The side wall of an aircraft's battery cage is an aluminium plate 1.5 mm thick and 108.5 mm high, which spans 166 mm freely between two posts. Its middle needs stiffening in the upright direction against knocks and vibration. Outside, the wall must stay flush. Inside, a battery slides past, and its rails leave 10 mm behind the plate. Each aircraft has two such walls, so 600 pieces are needed a year.

I put an upright strip behind the middle of the wall. It is cut from 3 mm 6061 sheet, twice the wall's thickness. Even if the two only bend side by side, the strip's width becomes (1.5^3 + 3^3) / 1.5^3 = 9 times as stiff, and 7 mm stay free for the battery.

The spine is 8 mm wide. At each end a crossbar, 32 mm long and 7 mm wide, spreads the hold over more of the plate. Fillets of 3 mm join them.

Five M2 threads, two in each crossbar and one in the spine, take countersunk screws from outside, which keeps the wall flush. A laser cuts the outline, and the threads are tapped in a jig.

The model, in CadQuery:

```python
"""Side stiffener. It lies flat, and its face at z = 3 goes against the wall.
x = 0 is midway between the posts; y is the height above the ground, and the wall's lower edge lies at y = 206.5."""

import cadquery as cq

PLATE_SCREW_Z = (210.5, 254)
STIFFENER_Y, STIFFENER_Z = 12.5, (PLATE_SCREW_Z[0], 258, 307)  # countersunk screws in the middle of each side plate
STIFFENER_T, STIFFENER_W, STIFFENER_BAR = 3, 8, 7  # the stiffener that they hold
SIDES = (-1, 1)

STIFFENER_SCREWS = [(s * STIFFENER_Y, z) for z in STIFFENER_Z[::2] for s in SIDES] + [(0, STIFFENER_Z[1])]


def make_side_stiffener():
    low, high = STIFFENER_Z[::2]
    bars = (
        cq.Workplane("XY")
        .pushPoints([(0, low), (0, high)])
        .slot2D(2 * STIFFENER_Y + STIFFENER_BAR, STIFFENER_BAR)
        .extrude(STIFFENER_T)
    )
    return (
        cq.Workplane("XY")
        .moveTo(0, (low + high) / 2)
        .rect(STIFFENER_W, high - low)
        .extrude(STIFFENER_T)
        .union(bars)
        .edges("|Z")
        .filter(lambda e: abs(e.Center().x) < STIFFENER_W)
        .fillet(3)
        .faces(">Z")
        .workplane(origin=(0, 0, 0))
        .pushPoints(STIFFENER_SCREWS)
        .hole(2)
    )


result = make_side_stiffener()
```
